Each wheel axle of a field rover leaves its bearing housing through a rubber lip seal. The seal needs a running surface that wet grit and fertiliser won't rust.

- Datum: the outer face of the outer bearing, z = 0, with z pointing toward the wheel.
- The axle is carbon steel, 25.01 mm in diameter there.
- The bearing's inner ring has a shoulder of 33.6 mm; its outer ring starts at 33.8 mm and must not be touched.
- The wheel hub's flat end comes to z = 11 and is drawn toward the bearing with up to 20 kN. The hub's keyway, 8 mm wide, runs out through this end and reaches 15.8 mm from the axis.
- The seal is made for a 32 mm shaft. It fills z = 3 to 10, and is pushed on from the wheel's side after this piece is in place.
- Speed: 75 rpm.
- Eight a year.

Running the lip on the carbon-steel axle itself would let rust cut the seal. A separate ring of 304 stainless keeps the surface clean and can be renewed. 304 is much softer than the 45 HRC usual under a lip, and grit will wear a track in it, so the ring is renewed with the seal.

It is turned from bar: 32 mm outside for the seal, 11 mm long to fill the space from bearing to hub. The spiral that turning leaves can pump water past the lip, so the outside is then ground without feed, to Ra 0.2 to 0.8 micrometres. At 32 mm it bears on the inner ring only, inside the 33.6 mm shoulder. The bore is 25.03 mm, a 0.02 mm sliding fit, so it goes on by hand, and the hub's clamping makes it turn with the axle.

The wheel end has a 0.6 mm chamfer outside, to lead the lip on, and a 0.5 mm chamfer in the bore. Between them an annulus from 26.03 to 30.8 mm is left, 213 mm2, of which the hub's keyway takes 19. At 20 kN the other 194 mm2 carry 103 MPa, which 304 bears.

The outer chamfer alone doesn't save the lip from cuts: it has 45 degrees and starts at 30.8 mm, where 15 to 30 degrees from about 29 mm is usual. So the seal is pushed on over a thin, greased fitting sleeve, which covers the chamfer, tapers to 29 mm toward the wheel, and is drawn off that way afterwards.

The keyway reaches 0.4 mm past the annulus and lets water into the sliding fit, where the axle would rust. So the bore gets a film of non-hardening sealing compound before the ring goes on, and what is squeezed out is wiped off the end, so that the hub clamps bare metal.

CAD program (CadQuery, mm):

```python
"""Seal sleeve. The bearing's outer face, z = 0 in the brief, is z = 94 here; z points toward the wheel in both."""

import cadquery as cq

OUTER_BEARING, OUTER_BEARING_Z = (25, 33.6, 52, 15), 79  # 6205
SEAL = (32, 47, 7)
HUB_Z = (105, 142)
SHAFT_GRIP = 0.01


def turned(profile, plane="XZ"):
    """A body of revolution from (diameter, height) corners, about the plane's y axis."""
    return (
        cq.Workplane(plane)
        .polyline([(d / 2, z) for d, z in profile])
        .close()
        .revolve(360, (0, 0), (0, 1))
    )


OUTER_SEAT_END = OUTER_BEARING_Z + OUTER_BEARING[3]
OUTER_JOURNAL = OUTER_BEARING[0] + SHAFT_GRIP
HUB_FIT = OUTER_JOURNAL + 0.02
SEAL_SLEEVE_OUTSIDE = [(SEAL[0] - 1.2, HUB_Z[0]), (SEAL[0], HUB_Z[0] - 0.6), (SEAL[0], OUTER_SEAT_END)]
SEAL_SLEEVE_BORE = [(HUB_FIT + 1, HUB_Z[0]), (HUB_FIT, HUB_Z[0] - 0.5), (HUB_FIT, OUTER_SEAT_END)]

# The outside is ground without feed to Ra 0.2 to 0.8 micrometres; the bore gets a film of sealing compound at fitting
sleeve = turned(SEAL_SLEEVE_OUTSIDE + SEAL_SLEEVE_BORE[::-1])

result = sleeve
```
